- Fills the gap between a folded side wall and a wheel's bearing block. The gap is 1 mm by plan and 0.5 to 1.5 in practice.
- Datum: axle centre, u toward the body's nearer end, v up.
- It goes in last, from above, with the 15 mm axle already in place. A 20 mm spacer later turns in the same plane.
- It keeps a 6302 bearing in the block: outer ring 42 across, inner ring 23.7 across, which must turn freely.
- Two M6 screws pass through wall and gap at u −30 and u 52, v 0.
- The block's face runs from u −36 to u 60. The floor's bend begins at v −31; the lid lies at v 35.
- Thrust: 250 N, with the robot's weight on one wheel's side.
- Four a year.

The true gap is known only when the frame stands in the tub, so the shim is a flat laser-cut piece of 5052. The same outline is cut from 0.5 to 1.5 mm sheet, and the one that fits is used.

A slot 30 mm wide, open at the bottom, lets it slide down over the axle. Its round end is centred on the axle. That clears the 20 mm spacer by 5 mm and the inner ring by 3 mm, yet covers most of the outer ring's edge, so axle thrust passes straight into the wall.

The plate covers the block's full 96 mm length. It stands from v −25 to v 34, clear of the floor's bend and 1 mm under the lid. Two 6.6 mm holes take the wall screws, which then hold it in place.

The part in FreeCAD (millimetres):

```python
"""Wall shim."""

import FreeCAD as App
import Part
from FreeCAD import Vector

NOTCH_R = 3
CLEAR = {3: 3.4, 4: 4.5, 5: 5.5, 6: 6.6, 8: 9, 10: 11}
WALL_SHIM_T, WALL_SHIM_Z, WALL_SHIM_SLOT = 1, (-25, 34), 30  # cut from 0.5 to 1.5 sheet, to fill what the folded tub leaves
BLOCK_IN = -36
BLOCK_OUT = 60
WALL_SCREW_Y = (-30, 52)

bottom, top = WALL_SHIM_Z
z = -WALL_SHIM_T / 2
shim = Part.makeBox(BLOCK_OUT - BLOCK_IN, top - bottom, WALL_SHIM_T, Vector(BLOCK_IN, bottom, z))
corners = [e for e in shim.Edges if e.BoundBox.ZLength > WALL_SHIM_T / 2]
shim = shim.makeFillet(NOTCH_R, corners)

# slot, open at the bottom edge
r = WALL_SHIM_SLOT / 2
left, right = Vector(-r, 0, z), Vector(r, 0, z)
sides = Part.makePolygon([left, Vector(-r, bottom - 1, z), Vector(r, bottom - 1, z), right])
end = Part.Arc(right, Vector(0, r, z), left).toShape()
slot = Part.Face(Part.Wire(sides.Edges + [end])).extrude(Vector(0, 0, WALL_SHIM_T))
shim = shim.cut(slot)

for y in WALL_SCREW_Y:
    shim = shim.cut(Part.makeCylinder(CLEAR[6] / 2, WALL_SHIM_T, Vector(y, 0, z)))

result = shim
Part.show(result)
```
